A satellite receiver sits under the deck of an outdoor patrol robot and must see the sky through it. The deck has a round opening above the receiver, which needs a lid.

- The opening is 81 mm across, in painted ABS 4 mm thick.
- The receiver's case is 36 × 50 mm and central. Its top is 9 mm below the deck's outer face.
- The lid must pass satellite signals, so no metal above the receiver.
- It should lie flush, hold no water, and keep out hose jets.
- A hand may lean on it with 100 N without touching the receiver.
- It is fitted from below before the deck goes on, and isn't removed in service.
- Sun and rain, -20 to +55 °C; the same colour as the deck.
- 150 a year.

Nylon passes the satellite signal, and at 150 a year printing it in powder needs no mould. The surface is filled and painted to match the deck.

The lid is a shallow cup, 80 mm across, with a 0.5 mm gap all round in the opening. A flange 96 mm across lies against the underside of the deck. It gives a 7.5 mm wide ring for elastic sealant, on which a hand's push pulls with only 100 / 2,085 = 0.05 MPa. The flange starts 4 mm below the top, so the top lies flush. Enough white sealant goes on the flange to rise through the gap, and it is wiped off level with the deck: left open, the gap would hold half a millilitre of water, which can freeze.

The top is 2.5 mm thick. As a simply supported disc of 37 mm radius it sinks about 2.5 mm under 100 N at its centre, and perhaps twice that at +55 °C, where nylon is softer. The receiver is more than 6 mm below. The rim is 3 mm thick, and its top edge has a 0.6 mm chamfer.

The model, in build123d:

```python
"""Antenna cover."""

from build123d import *

WALL = 4
GNSS_D = 80


def outline(points):
    """A flat face through (x, y) or (x, y, corner radius) points."""
    with BuildSketch(mode=Mode.PRIVATE) as sketch:
        with BuildLine():
            Polyline(*[p[:2] for p in points], close=True)
        make_face()
        for p in points:
            if len(p) > 2 and p[2]:
                fillet(sketch.vertices().sort_by_distance((p[0], p[1], 0))[0], p[2])
    face = sketch.sketch.face()
    return face if face.normal_at().Z > 0 else -face


def turned(points, mode=Mode.ADD):
    """A half section of (r, z) points, revolved about z."""
    return revolve(Plane.XZ * outline(points), Axis.Z, mode=mode)


with BuildPart() as cover:
    turned(((0, 0), (GNSS_D / 2 - 0.6, 0), (GNSS_D / 2, -0.6), (GNSS_D / 2, -WALL), (GNSS_D / 2 + 8, -WALL),
            (GNSS_D / 2 + 8, -WALL - 2), (GNSS_D / 2 - 3, -WALL - 2), (GNSS_D / 2 - 3, -2.5), (0, -2.5)))

result = cover.part
```
